This plate closes the grease room of a robot's elbow reducer and carries the motor. Its datum is the outer face of a steel ring that it clamps to the reducer. Sixteen M10 screws on a 256 mm circle, the first at 11.25°, pass through plate and ring into the reducer, with an 8 mm dowel at 128 mm radius and 0°. The reducer's spigot, 236 mm outside and 206 inside, ends 0.1 mm below the datum and holds an O-ring of 3.5 mm cord. On the other side stands a motor spacer 180 mm square, turned 25°, with a pilot of 114.3 mm, 3 mm high, and four M12 screws on a 200 mm circle. A gear hub of 55 mm passes through and needs a 72 mm lip seal, 8 mm wide. The drum around it has a bore of 283 mm. The motor weighs 26 kg; 120 plates a year.

The screws must clamp the ring, never the spigot. So the plate, 274 mm across, bears only on a land outside 238 mm, and over the spigot it is relieved by 0.4 mm, which the O-ring bridges. A pilot 3 mm high enters the reducer's 206 mm bore and centres the plate.

Grease lies behind the motor's M12 threads, so they are blind. With 17 mm of thread and the drill's run-out the holes are 22.3 mm deep, and a 27 mm plate leaves about 4 mm under them. In the middle are the seal's seat, a lip of 58 mm bore below it, and a recess 4 mm deep for the spacer's pilot. A hole beside the spacer is for filling grease; it is tapped M10x1 for a DIN 906 plug, and drawn as a plain 10 mm.

The blank is plasma cut from S355, then faced, bored, drilled and tapped, as every fit is concentric with the gear.

CAD program (FreeCAD, mm):

```python
"""Elbow motor plate."""

from math import cos, radians, sin

import FreeCAD as App
import Part
from FreeCAD import Vector


def polar(radius, angle):
    return radius * cos(radians(angle)), radius * sin(radians(angle))


def ring(count, circle, start=0):
    """Evenly spaced places on a bolt circle."""
    return [polar(circle / 2, start + 360 * k / count) for k in range(count)]


FIT = 0.04                                     # comes off every pilot and slip fit
LEAD = 1                                       # lead-in chamfer
PITCH = {3: 0.5, 4: 0.7, 5: 0.8, 6: 1, 8: 1.25, 10: 1.5, 12: 1.75, 14: 2, 16: 2}
TAP_DRILL = {3: 2.5, 4: 3.3, 5: 4.2, 6: 5, 8: 6.8, 10: 8.5, 12: 10.2, 14: 12, 16: 14}
CLEAR = {3: 3.4, 4: 4.5, 5: 5.5, 6: 6.6, 8: 9, 10: 11, 12: 13.5, 14: 15.5}
RUN_OUT = 3                                    # pitches that a blind hole is drilled past its thread
PLUG = dict(d=10)                              # DIN 906 grease plug
ARM_SERVO = dict(pilot=114.3, circle=200, bolt=12)
ELBOW_CLOCK = 25
ELBOW_RV = dict(spigot=236, race=206, case_bolts=ring(16, 256, 11.25), case_bolt=10, case_dowel=((128, 0), 8))
GEAR_SEAL = (55, 72, 8)
MOTOR_PLATE = dict(t=27, thread=17, pilot_h=3, relief=0.4, lip=58, floor=4, recess=4, elbow_od=274)
SPACER = dict(side=180)


def revolved(*steps):
    """Round piece about Z, from the (diameter, z) corners of its half section."""
    points = [Vector(d / 2, 0, z) for d, z in steps]
    face = Part.Face(Part.makePolygon(points + points[:1]))
    return face.revolve(Vector(0, 0, 0), Vector(0, 0, 1), 360)


def pocket(places, d, z0, z1):
    return [Part.makeCylinder(d / 2, abs(z1 - z0), Vector(x, y, min(z0, z1))) for x, y in places]


def drill(places, d):
    """Holes through the whole plate."""
    return pocket(places, d, -MOTOR_PLATE["pilot_h"] - 1, MOTOR_PLATE["t"] + 1)


def tap(places, size, z, depth):
    """Blind tapped holes that enter at height z."""
    return (pocket(places, size, z, z - depth)
            + pocket(places, TAP_DRILL[size], z, z - depth - RUN_OUT * PITCH[size]))


def mouth(d, z):
    """Two corners of a section: the lead-in of a bore that enters at z, from below."""
    return [(d, z - LEAD), (d + 2 * LEAD, z)]


def tip(d, z):
    """Two corners of a section: the lead-in of a shaft that ends at z and runs on upward."""
    return [(d - 2 * LEAD, z), (d, z + LEAD)]


def motor_bolts(servo, clock=0):
    return ring(4, servo["circle"], 45 + clock)


def gear_passage(t):
    """What is bored in a motor plate: the motor's pilot, the seal and the lip under it."""
    m, seal = MOTOR_PLATE, GEAR_SEAL[1]
    return revolved((0, -m["pilot_h"]), (m["lip"], -m["pilot_h"]), (m["lip"], m["floor"]), (seal, m["floor"]),
                    *mouth(seal, t - m["recess"]), (ARM_SERVO["pilot"], t - m["recess"]),
                    *mouth(ARM_SERVO["pilot"], t), (0, t))


def fill_plug(clock):
    """Beside the motor spacer, over the grease room."""
    return polar(SPACER["side"] / 2 + PLUG["d"], 90 + clock)


def plate_relief(rv):
    return rv["spigot"] + 2


m = MOTOR_PLATE
od = m["elbow_od"]
rv = ELBOW_RV
clock = ELBOW_CLOCK
pilot, relief = rv["race"] - FIT, plate_relief(rv)

piece = revolved((0, -m["pilot_h"]), *tip(pilot, -m["pilot_h"]), (pilot, m["relief"]), (relief, m["relief"]),
                 (relief, 0), (od, 0), (od, m["t"]), (0, m["t"]))
piece = piece.cut(gear_passage(m["t"]))

place, dowel_d = rv["case_dowel"]
holes = drill(rv["case_bolts"], CLEAR[rv["case_bolt"]])
holes += drill([place], dowel_d)               # reamed
holes += tap(motor_bolts(ARM_SERVO, clock), ARM_SERVO["bolt"], m["t"], m["thread"])
holes += drill([fill_plug(clock)], PLUG["d"])
for hole in holes:
    piece = piece.cut(hole)

result = piece
Part.show(result)
```
